On the end of a headset's boom, this piece carries the microphone. Measured forward from the boom's end: the boom is 2.4 mm thick for the last 5 mm and 2.8 mm before that; a soft boot with the capsule sits from 5 to 8.5 mm, 7.25 mm across at the back and 7.75 mm at the front, and must be squeezed only there; a cover, 9.6 mm across with a 7.4 mm spigot 1.1 mm long, closes the front at 9.8 mm. Two 0.3 mm leads run from the boom to the capsule with 4 mm of slack. A foam windscreen with an 8 mm bore is stretched over the outside and pulled off by hand. The whole head should weigh about a gram. 50,000 a year.

All neighbours are round and on one axis, so this is a turned shape moulded in ABS, with a core pin from each end that meet at the floor of the boom's socket.

The socket takes the 5 mm of bare boom and 2 mm of its sleeve, with glue room round both, so the joint hides the sleeve's edge. A 1.5 mm hole leads the wires into a funnel behind the capsule, where their slack is stowed. A ledge with a 5 mm opening backs the boot.

The cup's bore grows from 7.4 mm at the ledge to 7.5 mm near the rim: the boot's back enters loose and its front is squeezed. A lead-in opens the mouth to 8 mm. Outside, a 5 mm neck swells smoothly to 9.6 mm, flush with the cover, so nothing catches the foam, which closes in behind the wide part.

CAD program (FreeCAD, mm):

```python
"""Capsule holder. z runs forward from the rear of its neck; the boom ends at z = 7. Smooth outside, for the windscreen; its ledge backs the capsule's rim."""

from math import radians, sin
import FreeCAD as App
import Part
from FreeCAD import Vector

DRAFT = 1
GLUE = 0.2  # play of glued seats, on the diameter
BOOM_D = 2.8
GOOSENECK_D = 2.4
NECK_D, NECK_L = 5, 7
SLEEVE_IN, LEAD_HOLE = 2.5, 1.5
CUP_D, CUP_BORE, SEAT_Z, RIM_Z, LEAD_IN = 9.4, 7.4, 12, 16.8, 0.25
SEAT_BORE = 5
COVER_D = 9.6
TAPER = sin(radians(DRAFT))


def revolved(*points):
    """A round body about z, from the diameter and z of each corner."""
    corners = [Vector(d / 2, 0, z) for d, z in points]
    profile = Part.Face(Part.makePolygon(corners + corners[:1]))
    return profile.revolve(Vector(0, 0, 0), Vector(0, 0, 1), 360)


mouth = CUP_BORE + GLUE / 2
outside = [(NECK_D, 0), (NECK_D + 2 * TAPER * NECK_L, NECK_L), (CUP_D, SEAT_Z), (COVER_D, RIM_Z)]
cup = [(mouth + 2 * LEAD_IN, RIM_Z), (mouth, RIM_Z - 1.5 * LEAD_IN), (CUP_BORE, SEAT_Z), (SEAT_BORE, SEAT_Z), (SEAT_BORE - 0.2, SEAT_Z - 2),
       (LEAD_HOLE, NECK_L + 0.8), (LEAD_HOLE, NECK_L)]
socket = [(GOOSENECK_D + 0.75 * GLUE, NECK_L), (GOOSENECK_D + 1.25 * GLUE, SLEEVE_IN), (BOOM_D + GLUE, SLEEVE_IN), (BOOM_D + GLUE, 0)]
holder = revolved(*outside, *cup, *socket)
seat_edges = [e for e in holder.Edges
              if isinstance(e.Curve, Part.Circle) and abs(e.Curve.Radius - CUP_BORE / 2) < 0.01]
holder = holder.makeFillet(0.2, seat_edges)

result = holder
Part.show(result)
```
